A soft-skinned figure needs the skin from the tops of its thighs to its waist. It goes on after the legs are bolted to the trunk. Heights are from the thighs' upper rims.

- Outer form, width × depth: 289 × 158 mm at 0, 228 × 148 at 111, 196 × 131 at 165. Its middle lies 2 mm behind the middle of the legs' rims at 0, 1 mm in front of it at 111 and 6.5 mm in front at 165.
- The legs stand 162 mm apart. Each leg's TPE skin ends at 0 in a level rim, 127 × 122 mm outside and 6 mm wide, to be joined without a gap. Both rims are turned 6° to the figure's left.
- At 165 mm the chest's skin is later poured against it.
- The feet are 217 mm long and can't be taken off.
- The hips' axis is at 40 mm. For packing they fold by 90°. The thighs' foam ends 90 mm below that axis, and the skin must not tear.
- Indoors, under a dress. 300 a year.

The skin has to pass over the feet, stretch at the hips and fuse with the skins above and below. That calls for the same TPE, in one piece like a pair of shorts, with no seam to start a tear.

The wall is 7 mm. Below, a floor of the same thickness closes the form round two leg holes of about 115 × 110 mm. Those match the inside of the legs' rims, so the floor lies on the full 6 mm of each rim and is welded to it with a hot iron. Some 47 mm of floor remains between the holes.

I mould it by itself, round a loose core, and don't glue it to the foam. About 230 mm of free skin, from the thighs' foam up to the waist, then shares the fold. I estimate less than 40% stretch at 90°, still to be tested. The waist stays fully open, so the moulding can be stretched off its core.

The part in build123d (millimetres):

```python
"""Pelvis skin. z counts from the ground, so the thighs' upper rims lie at 1000; the figure faces -y."""

import functools
import math
from bisect import bisect
from collections import namedtuple
from itertools import accumulate
from build123d import *

DECK = 130
LEG_X = 81
KNEE_Z = 640
HIP_Z = 1040
FOOT_YAW = 6
SOLE_T = 4
FOOT_PLATE_Z = DECK + 10
Kit = namedtuple("Kit", "bolt length tube wall t r inside eye reach washer plate pin pin_l pin_r flange flange_t sleeve spring nested thrust")
LEG = Kit(8, 55, 25, 2, 3, 4, 24, 18, 26.5, 2, 3, 6, 10, 13.5, 36, 8, 16, (20, 8.2, 1, 1.55), 3, (16, 8.4, 1.5))
WAIST_Z = HIP_Z + LEG.tube / 2 + 2 * (LEG.reach + LEG.t)  # midway between the waist's two axes
LEG_WALL = 6
TRUNK_WALL = 7
LEG_ROWS = [(DECK + SOLE_T, 30, -172, 36, 2.5), (142, 34, -176, 41, 2.5), (152, 34, -158, 43, 2.5), (163, 33, -116, 42, 2.5), (178, 31, -78, 39, 2.4),
            (196, 28, -48, 34, 2.2), (218, 26, -33, 31, 2.1), (250, 25, -28, 30, 2), (310, 28, -29, 33, 2), (386, 33, -32, 42, 2), (460, 38, -35, 51, 2),
            (525, 40, -36, 53, 2), (590, 37.5, -36, 46, 2), (KNEE_Z, 37.5, -40, 39, 2.1), (705, 40, -44, 41, 2.1),
            (770, 46, -51, 48, 2), (850, 53, -58, 56, 2), (940, 59, -62, 62, 2.1), (1000, 63.5, -60, 62, 2.2)]
TRUNK = [(1000, 144.5, -76, 82, 2.9), (1050, 137, -76, 88, 2.7), (WAIST_Z, 114, -74, 74, 2.5), (1165, 98, -71, 60, 2.4), (1215, 96, -72, 58, 2.4),
         (1275, 104, -84, 64, 2.6), (1325, 109, -94, 70, 2.8), (1365, 108, -80, 72, 2.9), (1405, 107, -62, 68, 2.9), (1435, 104, -50, 59, 2.7),
         (1449, 82, -45, 51, 2.3), (1459, 50, -42, 44, 2.1), (1472, 41, -40, 41, 2), (1497, 40, -40, 40, 2)]
LEG_TOP = LEG_ROWS[-1][0]
PELVIS_SEAM = 1165
NECK_SKIN_Z = 1424
SEAT_Z = LEG_TOP + TRUNK_WALL


def row_at(rows, z):
    """The row at z, on curves that pass through the given rows and never overshoot them."""
    z = min(max(z, rows[0][0]), rows[-1][0])
    k = min(bisect([r[0] for r in rows], z), len(rows) - 1) - 1
    rate = lambda i, j: (rows[i + 1][j] - rows[i][j]) / (rows[i + 1][0] - rows[i][0])

    def slope(i, j):
        p, q = rate(max(i - 1, 0), j), rate(min(i, len(rows) - 2), j)
        return 2 * p * q / (p + q) if p * q > 0 else 0

    h = rows[k + 1][0] - rows[k][0]
    t = (z - rows[k][0]) / h
    return (z, *((1 + 2 * t) * (1 - t) ** 2 * rows[k][j] + t * (1 - t) ** 2 * h * slope(k, j) + t * t * (3 - 2 * t) * rows[k + 1][j] + t * t * (t - 1) * h * slope(k + 1, j) for j in range(1, len(rows[0]))))


def row_inside(rows, z, wall):
    """The row at z of the room that lies one wall inside the rows."""
    near = [(row_at(rows, z + wall * math.sin(a)), wall * math.cos(a)) for a in (math.pi * k / 60 for k in range(-30, 31))]
    least, most = (min, max) if wall > 0 else (max, min)
    return (z, least(r[1] - w for r, w in near), most(r[2] + w for r, w in near), least(r[3] - w for r, w in near), row_at(rows, z)[4])


def stations(rows, low, high, step):
    """Heights at even steps along the outline."""
    fine = [low + (high - low) * k / 400 for k in range(401)]
    cuts = [row_at(rows, z) for z in fine]
    run = [0, *accumulate(math.hypot((high - low) / 400, max(abs(v - u) for u, v in zip(a[1:4], b[1:4]))) for a, b in zip(cuts, cuts[1:]))]
    count = max(round(run[-1] / step), 8)
    spots = [(min(bisect(run, s), 400) - 1, s) for s in (run[-1] * k / count for k in range(count + 1))]
    return [fine[i] + (high - low) / 400 * (s - run[i]) / (run[i + 1] - run[i]) for i, s in spots]


def rim_point(row, angle, mid=None):
    """The point of a row's outline at an angle from +x; mid is the y of its widest line."""
    z, half, front, back, n = row
    mid = (front + back) / 2 if mid is None else mid
    c, s = math.cos(math.radians(angle)), math.sin(math.radians(angle))
    k = (abs(c) ** n + abs(s) ** n) ** (-1 / n)
    return Vector(half * c * k, mid + s * k * (back - mid if s > 0 else mid - front), z)


def skinned(grid, within=0.06):
    """A smooth solid through closed rings of points, capped at both ends."""
    side = Face.make_surface_from_array_of_points([[*ring, ring[0]] for ring in grid], tol=within, min_deg=3, max_deg=3)
    return Solid(Shell([side, *(Face(Wire([e])) for e in side.edges() if (e @ 0 - e @ 1).length < 1e-3)]))


def lofted(rows, wall=0.0, low=None, high=None, step=4, mid=None, seam=45, drawn=lambda point: point):
    """A smooth solid through the rows, or the room one wall inside them, which runs 1 past both ends unless low and high end it."""
    low = rows[0][0] - bool(wall) if low is None else low
    high = rows[-1][0] + bool(wall) if high is None else high
    cuts = [row_inside(rows, z, wall) for z in stations(rows, low, high, step)]
    return skinned([[drawn(rim_point(r, seam + 5 * k, mid)) for k in range(72)] for r in cuts])


def slab(low, high):
    return Solid.make_box(600, 600, high - low, Plane((-300, -300, low)))


SIDES = {1: "left", -1: "right"}
LEGS = {side: Pos(side * LEG_X, 0, 0) * Rot(0, 0, FOOT_YAW) for side in SIDES}


@functools.cache
def leg_body(wall=0):
    return lofted(LEG_ROWS, wall, FOOT_PLATE_Z, SEAT_Z) if wall else lofted(LEG_ROWS)


@functools.cache
def trunk_body(wall=0):
    return lofted(TRUNK, wall, SEAT_Z if wall else LEG_TOP, NECK_SKIN_Z)


def skin(outside, rooms):
    with BuildPart() as flesh:
        add(outside)
        for room in rooms:
            add(room, mode=Mode.SUBTRACT)
    return flesh.part


def pelvis_form():
    """Moulded by itself, pulled on over the feet like shorts, and welded to both legs with a hot iron. It sticks to no core, so 230 of skin from the thighs' cores to the waist
    share the stretch of a fold, under 40% at 90 degrees."""
    return trunk_body() & slab(LEG_TOP, PELVIS_SEAM), [trunk_body(TRUNK_WALL), *(LEGS[side] * leg_body(LEG_WALL) for side in SIDES)]


result = skin(*pelvis_form())
```
